This part carries a servo motor on its machine and holds the front bearing. From the mounting face, it offers the machine a 180 mm square flange, a 114.3 mm spigot 3.2 proud, four 13.5 holes on a 200 circle at the corners, and a way to jack a stuck spigot out; the housing begins 18 behind, with a 162 H6 bore and M8 threads at (-46, 80) and every 90° from there. A 45 x 85 x 19 bearing lies 12.5 to 31.5 behind the face, clamped by a plate with M4 screws on a 95 circle at 90°, 210° and 330°; ahead of it come a circlip, 58.4 across when spread, and an optional 45 x 62 x 8 seal, while potting fills radii 54 to 76.8 from 19 on. It bears 2.9 kN radially and 670 N axially at 105 °C, with a coolant-tight (IP67) housing joint, 20,000 times a year.

At 20,000 a year a pressure die casting in A380 pays for its die, and its walls should be even. The web round the spigot is 4 mm thick with twelve ribs behind it. Pockets from behind leave 4 mm under the flange's face, and pins core its corners.

The bearing seat is held to N6, so the shield is warmed to take the bearing. At 105 °C the seat loosens, and the plate's clamping alone holds the ring. Its boss ends at 31.3, so the outer ring stands 0.2 proud and the plate clamps the ring, not the boss. The 62 mm seal seat ends on a shoulder at 7, whose 59.5 bore lets the spread circlip pass.

A 5 mm register enters the housing and carries an O-ring groove 1.15 deep for 1.5 cord. Notches 12 deep sink the M8 heads below the mounting face and leave 6 mm to clamp. Four M6 threads through the flange take the jacking screws.

The part in build123d (millimetres):

```python
"""Front shield."""

import functools
import math
from collections import namedtuple
from build123d import *

STOCK, DRAFT = 0.6, 1.2  # pressure die castings: on machined faces, and outside
CORE_DRAFT = 3  # where the metal shrinks onto the die
WEB = 4
RIB = 3
LEAD = 0.5  # lead-in chamfers
PITCH = {3: 0.5, 4: 0.7, 5: 0.8, 6: 1.0, 8: 1.25, 12: 1.75}  # ISO coarse threads
TAP_DRILL = {3: 2.5, 4: 3.3, 5: 4.2, 6: 5.0, 8: 6.8, 12: 10.2}
CLEARANCE = {3: 3.4, 4: 4.5, 8: 9.0}
DRILL_POINT = 140
FLANGE, FLANGE_T, FLANGE_CORNER = 180, 18, 30
SPIGOT_D, SPIGOT_H = 114.3, 3.2
MOUNT_CIRCLE, MOUNT_D = 200, 13.5
JACK, JACK_THREAD = (61.5, 82), 6  # jacking threads beside the mounting holes, right through the flange
RELIEF_R, RELIEF_DEPTH = (62, 77), 0.5  # the sunk ring in the mounting face
POCKET_R, POCKET_FLOOR = (38, 51), 7  # the recess inside the spigot
PAD_W, PAD_TOP, PAD_ANGLES = 20, -1, (30, 150, 270)
HUB_FACE, SEAL_D, SEAL_CHAMFER = -2, 62, 1.5  # seat for the optional 45 x 62 x 8 oil seal
SEAL_FLOOR, SEAL_STOP = 7, 59.5  # the seal stops on a shoulder, whose bore passes the spread circlip
CORING, CORING_R, CORING_DEPTH = (-33, 56.5), 83, 14  # a pocket from behind thins each side of the flange: its ends
CORNER_CORES, CORNER_CORE_D = ((61, 60), (67.5, 53), (71.5, 59), (82, 61.5), (82.5, 71.5), (71.5, 82.5)), 5  # pins thin its corners
PAD_CORE, PAD_CORE_R = (4.5, 12), (39, 50.5)  # pockets on both sides of the bearing boss thin the pads
TIE = (46, 80)
TIE_THREAD = 8
NOTCH_W, NOTCH_DEPTH = 18, 12  # for the heads of the M8 screws that tie the shield to the housing
FRONT_BORE = 162
REGISTER_L, REGISTER_WALL, REGISTER_PLAY = 5, 3, 0.01  # H6/js6
GROOVE_DEPTH = 1.15
GROOVE_W = 2.1
GROOVE_FROM = 1.5
Bearing = namedtuple("Bearing", "bore outside width inner_shoulder outer_shoulder ball")
FRONT_BEARING, FRONT_BEARING_AT = Bearing(45, 85, 19, 57, 73, 12.7), 12.5  # 6209
FRONT_SEAT = FRONT_BEARING.outside - 0.03  # N6: the shield is warmed to take its bearing
BOSS_WALL = 5
RETAINER_AT = FRONT_BEARING_AT + FRONT_BEARING.width
RETAINER_CIRCLE, RETAINER_LUG, RETAINER_ANGLES = 95, 9, (90, 210, 330)
RETAINER_THREAD, RETAINER_DEPTH = 4, 9
RETAINER_GRIP = 0.2  # the outer ring stands proud of its boss by more than its width may lack, so that the retainer clamps it
SLOTS = 12
FAR = FLANGE * 0.7  # a radius beyond the corners
MIN = (Align.CENTER, Align.CENTER, Align.MIN)


def tan(degrees):
    return math.tan(math.radians(degrees))


def polar(radius, degrees):
    return radius * math.cos(math.radians(degrees)), radius * math.sin(math.radians(degrees))


def turned_by(point, degrees):
    (c, s), (x, y) = polar(1, degrees), point
    return x * c - y * s, x * s + y * c


def four(point):
    return [turned_by(point, a) for a in (0, 90, 180, 270)]


FRONT_TIES = four((-TIE[0], TIE[1]))
MOUNT_HOLES = four(polar(MOUNT_CIRCLE / 2, 45))
RETAINER_SCREWS = [polar(RETAINER_CIRCLE / 2, a) for a in RETAINER_ANGLES]


def section(points, plane=Plane.XZ):
    """A half section from its corners (radius, z); a third number rounds that corner."""
    with BuildSketch(plane) as sketch:
        Polygon(*[p[:2] for p in points], align=None)
        for x, y, radius in (p for p in points if len(p) == 3):
            fillet(sketch.vertices().sort_by_distance((x, y, 0))[0], radius)
    return sketch.sketch


def drill_depth(thread, depth):
    return depth + 3 * PITCH[thread]


@functools.cache
def tapped(thread, depth):
    """The room of a blind tapped hole, from z = 0 down: thread, tap drill and its point."""
    r, deep = TAP_DRILL[thread] / 2, drill_depth(thread, depth)
    with BuildPart() as hole:
        revolve(section([(0, 0), (thread / 2, 0), (thread / 2, -depth), (r, -depth), (r, -deep), (0, -deep - r / tan(DRILL_POINT / 2))]), Axis.Z)
    return hole.part


def facing_rear(points, z):
    return [Location((x, y, z)) for x, y in points]


def register(bore, face, way):
    """The outline of a register with its O-ring groove and lead-in, from the joint face to its tip."""
    r = (bore - REGISTER_PLAY) / 2
    steps = [(r, 0), (r, GROOVE_FROM), (bore / 2 - GROOVE_DEPTH, GROOVE_FROM), (bore / 2 - GROOVE_DEPTH, GROOVE_FROM + GROOVE_W),
             (r, GROOVE_FROM + GROOVE_W), (r, REGISTER_L - LEAD), (r - LEAD, REGISTER_L)]
    return [(x, face + way * z) for x, z in steps]


FRONT_PARTING = FLANGE_T + STOCK
FRONT_BOSS_R = FRONT_BEARING.outside / 2 + BOSS_WALL
FRONT_BOSS_END = RETAINER_AT - RETAINER_GRIP
FRONT_ROOM_R = FRONT_BORE / 2 - REGISTER_WALL
FRONT_FLOOR = POCKET_FLOOR + WEB


def front_shield_section():
    """The round middle of the casting: along its front to the bore, and back out along its rear."""
    stock, lean, out = STOCK, tan(CORE_DRAFT), tan(DRAFT)
    rim, boss_end, shoulder = FLANGE_T + REGISTER_L + stock, FRONT_BOSS_END + stock, FRONT_BEARING_AT - stock - 1
    seal_r, seat_r, register_r, spigot_r = SEAL_D / 2 - stock, FRONT_SEAT / 2 - stock, FRONT_BORE / 2 + stock, SPIGOT_D / 2 + stock
    shoulder_r, stop_r = FRONT_BEARING.outer_shoulder / 2, SEAL_STOP / 2 - stock
    relief = [(RELIEF_R[1] + 0.5, -stock), (RELIEF_R[1] - 0.4, RELIEF_DEPTH), (RELIEF_R[0] + 0.4, RELIEF_DEPTH), (RELIEF_R[0] - 0.5, -stock)]
    spigot = [(spigot_r, -stock), (spigot_r - 0.2, -SPIGOT_H), (POCKET_R[1], -SPIGOT_H, 0.8)]
    pocket = [(POCKET_R[1] - 10 * lean, POCKET_FLOOR, 2), (POCKET_R[0] + 9 * lean, POCKET_FLOOR, 2), (POCKET_R[0], HUB_FACE, 0.8)]
    seal_seat = [(seal_r + 0.3, HUB_FACE), (seal_r - 0.2, SEAL_FLOOR - stock), (stop_r + 0.2, SEAL_FLOOR - stock), (stop_r - 0.2, shoulder)]
    bearing_seat = [(shoulder_r, shoulder, 1.5), (shoulder_r + 1, FRONT_BEARING_AT + stock), (seat_r - 0.5, FRONT_BEARING_AT + stock)]
    boss = [(seat_r + 0.3, boss_end), (FRONT_BOSS_R - 20 * out, boss_end), (FRONT_BOSS_R, FRONT_FLOOR, 1.5)]
    web = [(POCKET_R[1] + WEB, FRONT_FLOOR, 2), (POCKET_R[1] + WEB + 3, RELIEF_DEPTH + WEB, 2), (FRONT_ROOM_R - 19 * tan(2.5), RELIEF_DEPTH + WEB, 2)]
    ring = [(FRONT_ROOM_R, rim), (register_r - 0.2, rim), (register_r, FRONT_PARTING), (register_r + 1, FRONT_PARTING), (register_r + 1, -stock)]
    return section(relief + spigot + pocket + seal_seat + bearing_seat + boss + web + ring)


@functools.cache
def front_shield_casting():
    with BuildPart() as casting:
        with BuildSketch(Plane.XY.offset(FRONT_PARTING)):
            RectangleRounded(FLANGE, FLANGE, FLANGE_CORNER)
            Circle(FRONT_BORE / 2 - 1, mode=Mode.SUBTRACT)
        extrude(amount=-FRONT_PARTING - STOCK, taper=DRAFT)
        revolve(front_shield_section(), Axis.Z)
        # three pads across the pocket, and at the back the lugs for the retainer's screws
        with BuildSketch(Plane.XY.offset(POCKET_FLOOR + 1)):
            with Locations(*[Rotation(0, 0, a) * Pos(sum(POCKET_R) / 2, 0) for a in PAD_ANGLES]):
                Rectangle(POCKET_R[1] - POCKET_R[0] + 7, PAD_W)
        extrude(amount=PAD_TOP - POCKET_FLOOR - 1, taper=CORE_DRAFT)
        with BuildSketch(Plane.XY.offset(FRONT_FLOOR - 1)):
            with Locations(*RETAINER_SCREWS):
                Circle(RETAINER_LUG / 2)
        extrude(amount=FRONT_BOSS_END + STOCK - FRONT_FLOOR + 1, taper=DRAFT)
        with BuildSketch(Plane.XY.offset(WEB)):  # ribs
            with PolarLocations((POCKET_R[1] + FRONT_ROOM_R) / 2 + 1.5, SLOTS, 180 / SLOTS):
                Rectangle(FRONT_ROOM_R - POCKET_R[1], RIB + 0.6)
        extrude(amount=FRONT_FLOOR - WEB - 0.5, taper=CORE_DRAFT)
        # notches for the screw heads, and cored mounting holes
        with BuildSketch(Plane.XY.offset(-STOCK)):
            with Locations(*[Rotation(0, 0, a) * Pos(-TIE[0], TIE[1] + NOTCH_W / 2) for a in (0, 90, 180, 270)]):
                SlotCenterToCenter(NOTCH_W, NOTCH_W + 0.4, rotation=90)
        extrude(amount=NOTCH_DEPTH + STOCK, taper=2, mode=Mode.SUBTRACT)
        with Locations(*facing_rear(MOUNT_HOLES, -STOCK)):
            Cone(MOUNT_D / 2 - 0.25, MOUNT_D / 2 - 0.7, FRONT_PARTING + STOCK, align=MIN, mode=Mode.SUBTRACT)
        # rim and pads are cored from behind
        with BuildSketch(Plane.XY.offset(FRONT_PARTING)) as pockets:
            with Locations(*[Rotation(0, 0, a) * Pos(CORING[0], FLANGE / 2 - RIB) for a in (0, 90, 180, 270)]):
                Rectangle(CORING[1] - CORING[0], FLANGE / 4, align=(Align.MIN, Align.MAX))
            Circle(CORING_R, mode=Mode.SUBTRACT)
            fillet(pockets.vertices(), 1.5)
            for places, d in (*[(four(p), CORNER_CORE_D) for p in CORNER_CORES], (four(JACK), TAP_DRILL[JACK_THREAD])):
                with Locations(*places):
                    Circle(d / 2)
        extrude(amount=-CORING_DEPTH - STOCK, taper=CORE_DRAFT, mode=Mode.SUBTRACT)
        with BuildSketch(Plane.XY.offset(FRONT_BEARING_AT + STOCK)):
            for r in PAD_CORE_R:
                with PolarLocations(r, len(PAD_ANGLES), PAD_ANGLES[0]):
                    RectangleRounded(*PAD_CORE, 2)
        extrude(amount=PAD_TOP + WEB - FRONT_BEARING_AT - STOCK, taper=CORE_DRAFT, mode=Mode.SUBTRACT)
    return casting.part


seat_r, seal_r, spigot_r, clear = FRONT_SEAT / 2, SEAL_D / 2, SPIGOT_D / 2, RETAINER_AT + 5
face = [(FAR, 0), (spigot_r, 0), (spigot_r, LEAD - SPIGOT_H), (spigot_r - LEAD, -SPIGOT_H), (spigot_r - LEAD, -5), (FAR, -5)]
back = [(FAR, FLANGE_T), *register(FRONT_BORE, FLANGE_T, 1), (FRONT_ROOM_R - 2, FLANGE_T + REGISTER_L), (FRONT_ROOM_R - 2, clear), (FAR, clear)]
seats = [(0, HUB_FACE), (seal_r + SEAL_CHAMFER, HUB_FACE), (seal_r, HUB_FACE + SEAL_CHAMFER), (seal_r, SEAL_FLOOR), (SEAL_STOP / 2, SEAL_FLOOR),
         (SEAL_STOP / 2, FRONT_BEARING_AT), (seat_r, FRONT_BEARING_AT), (seat_r, FRONT_BOSS_END - LEAD), (seat_r + LEAD, FRONT_BOSS_END),
         (RELIEF_R[0], FRONT_BOSS_END), (RELIEF_R[0], clear), (0, clear)]
with BuildPart() as shield:
    add(front_shield_casting())
    for turned_away in (face, back, seats):
        revolve(section(turned_away), Axis.Z, mode=Mode.SUBTRACT)
    with Locations(*MOUNT_HOLES):
        Cylinder(MOUNT_D / 2, FLANGE_T, align=MIN, mode=Mode.SUBTRACT)
    with Locations(*FRONT_TIES):
        Cylinder(CLEARANCE[TIE_THREAD] / 2, FLANGE_T, align=MIN, mode=Mode.SUBTRACT)
    with Locations(*four(JACK)):
        Cylinder(JACK_THREAD / 2, FLANGE_T, align=MIN, mode=Mode.SUBTRACT)
    with Locations(*facing_rear(RETAINER_SCREWS, FRONT_BOSS_END)):
        add(tapped(RETAINER_THREAD, RETAINER_DEPTH), mode=Mode.SUBTRACT)

result = shield.part
```
